- The gripping part under each hoof of a leash-drawn walking toy of about 350 g. It holds the floor while the leg winds back, then lets the hoof roll forward onto a hard tooth.
- Datum: centre of the hoof at its widest line, x forward, z up.
- The sole has a window 16 × 16 mm with 1.5 mm corners, centred at x = −14.5. It narrows downward by 1° a side. The collar round it is 1.6 mm wide and ends at z = −6.2.
- A flat deck closes the space above at z = −3.4.
- The sole's inner wall is an ellipse with half axes of 25.4 and 21.5 mm. Two screw bosses, 8.4 mm across at the deck and 8.5 mm at the collar, stand at x = −6.5, y = ±12.3.
- The hard tooth is at x = −4 and reaches z = −22.5.
- Front hooves stand toes up by about 24°, hind hooves toes down by about 11°.
- A child may pull on it with 90 N; it must stay in.
- Hard floors and short carpet. 400,000 a year.

Grip calls for rubber, and the quantity for moulding, so this is white TPE of about 70 Shore A. Front and hind hooves each have a tread of their own, 200,000 a year of each. Under a front hoof, two cross teeth reach z = −19 and −22.5, 7.5 mm apart. That slope of 25° puts both on the floor when the toes are up. Each leans 6° behind and 32° in front. With the toes up by 24° that makes 30° and 8°, so on carpet the steep front holds against the leash. As the leg winds back the hoof levels, and the front becomes a ramp that slides ahead.

Under the hind hooves the front tread doesn't grip a hard floor: with the toes down, the hard tooth stands 8 × sin 11° = 1.5 mm lower than its rubber. Nor does it hold on carpet, where the fronts of its teeth lean 43° and slide ahead. So the hind tread has the faces swapped, 6° in front and 32° behind, and its front stands at 17°. It has one tooth, at x = −12, because a second one as deep, 7.5 mm behind it, would hang 1.4 mm above the floor.

The hind tooth reaches z = −26. That is 3.5 mm deeper than the hard tooth, so with the toes down it stands 3.5 × cos 11° − 8 × sin 11° = 1.9 mm lower. The two come level when the toes are down by atan(3.5 / 8) = 23.6°, so the rubber holds until the leg has wound back by 23.6° − 11° = 12.6°. The designer of the hind legs is asked to make their springs, guards and sleeves 1.9 mm shorter, or the rump stands that much higher. The window takes either tread; one tooth or two tells them apart. The program ends in the hind tread; with "fore" in its last line it gives the front one.

The body fills the window and tapers with it, except at the back of the front tread, where it follows the rear tooth's 6° and a gap opens to about 0.5 mm. A flange 3 mm thick lies on the collar in a 2.8 mm space, so the deck squeezes it by 0.2 mm. It is up to 3 mm wide, of which the collar carries 1.6 mm, but trimmed to clear the wall and the bosses, and beside each boss it is gone for about 1 mm. Those are the spots to watch in the 90 N pull, which is still to be tested on both treads. The hind one goes first, since its longer tooth gives fingers more hold.

A pocket from above leaves walls of 3.2 mm. In the front tread they thin to 2.7 mm at the back, and a 2 mm floor is left between the teeth. Only the teeth stay solid, and they may sink a little. The hind one is about 10 mm thick at its root, so it sinks most and takes longest to cool. The part needs no slides.

CAD program (CadQuery, mm):

```python
"""Treads of the front and hind hooves."""

import math
import cadquery as cq

MOUTH_X = -6.5
DECK_TOP = -1.6
DECK = 1.8
HOOF_SCREW_Y = 12.3  # to each side of the tread
SOLE = (27.5, 23.6)
SOLE_DOME = 10
SOLE_WALL = 1.6
GRIPS, GRIP_CREST, GRIP_BACK, GRIP_RAMP = [(-19.5, 19), (-12, 22.5), (-4, 22.5)], 1.9, 6, 32  # x, depth; ratchet teeth, steep behind and ramped in front
SOFT_GRIPS = GRIPS[:-1]
TREAD_X, TREAD, TREAD_ROUND, TREAD_ROOT_Z = -14.5, (16, 16), 1.5, -15.5
TREAD_FLANGE, TREAD_FLANGE_PLAY, TREAD_WALL, TREAD_FLOOR_Z, TREAD_SQUEEZE = 3, 0.4, 3.2, -13.5, 0.2
DECK_UNDER, POCKET = DECK_TOP - DECK, [size - 2 * TREAD_WALL for size in TREAD]
TREAD_TOP = DECK_UNDER + TREAD_SQUEEZE
TEETH = dict(  # the teeth, their lean behind and in front, and where the root begins
    fore=(SOFT_GRIPS, GRIP_BACK, GRIP_RAMP, GRIPS[0][0]),
    hind=([(-12, 26)], GRIP_RAMP, GRIP_BACK, TREAD_X - TREAD[0]))  # a hind hoof stands toes down: one deeper tooth, steep in front and ramped behind
SOLE_BOSS = 8.4
DRAFT = 1


def sin(degrees):
    return math.sin(math.radians(degrees))


def cos(degrees):
    return math.cos(math.radians(degrees))


HOOF_SCREWS = [(MOUTH_X, side * HOOF_SCREW_Y) for side in (1, -1)]
COLLAR_TOP = TREAD_TOP - TREAD_FLANGE


def sole_axes(inset):
    return [size - 1.3 * inset for size in SOLE]


def rounded_outline(width, depth, z):
    """A rectangle with round corners, centred on the tread at height z."""
    outline = cq.Sketch().rect(width, depth).vertices().fillet(TREAD_ROUND)
    return cq.Workplane("XY", origin=(TREAD_X, 0, z)).placeSketch(outline)


def tread_plug():
    """The tread's body, which tapers downward through its window in the sole."""
    return rounded_outline(*TREAD, COLLAR_TOP).extrude(-2 * SOLE_DOME, taper=DRAFT)


def grip_outline(x, depth, back, front):
    """A tooth seen from the side."""
    flanks = []
    for way, lean in ((-1, back), (1, front)):
        foot_x = x + way * GRIP_CREST * cos(lean)
        foot_z = GRIP_CREST - depth - GRIP_CREST * sin(lean)
        flanks.append(((foot_x, foot_z), (foot_x + way * depth * sin(lean) / cos(lean), foot_z + depth)))
    (back_foot, back_top), (front_foot, front_top) = flanks
    return (
        cq.Workplane("XZ")
        .moveTo(*back_top)
        .lineTo(*back_foot)
        .threePointArc((x, -depth), front_foot)
        .lineTo(*front_top)
        .close()
    )


def tread_pocket():
    return rounded_outline(*POCKET, TREAD_TOP).extrude(TREAD_FLOOR_Z - TREAD_TOP, taper=DRAFT)


def tread_flange():
    collar = cq.Workplane("XY", origin=(0, 0, COLLAR_TOP))
    return (
        rounded_outline(*[size + 2 * TREAD_FLANGE for size in TREAD], COLLAR_TOP)
        .extrude(TREAD_FLANGE)
        .intersect(collar.ellipse(*[size - TREAD_FLANGE_PLAY for size in sole_axes(SOLE_WALL)]).extrude(TREAD_FLANGE))
        .cut(collar.pushPoints(HOOF_SCREWS).circle(SOLE_BOSS / 2 + TREAD_FLANGE_PLAY).extrude(TREAD_FLANGE))
    )


def make_tread(pair):
    """Soft teeth that grip the floor, so that the pull winds the leg back until the hoof lifts and swings ahead.
    Its flange is shut in between sole and shell, to hold it against a pull on one tooth. Beside each screw boss the flange is cut away."""
    grips, back, front, root_x = TEETH[pair]
    tread = (
        cq.Workplane("XZ")
        .moveTo(root_x, TREAD_ROOT_Z)
        .rect(2 * TREAD[0], -TREAD_ROOT_Z, centered=False)
        .extrude(TREAD[1], both=True)
    )
    for grip in grips:
        tread = tread.union(grip_outline(*grip, back, front).extrude(TREAD[1], both=True))
    return tread.intersect(tread_plug()).union(tread_flange()).cut(tread_pocket())


result = make_tread("hind")  # "fore" gives the front hooves' tread
```
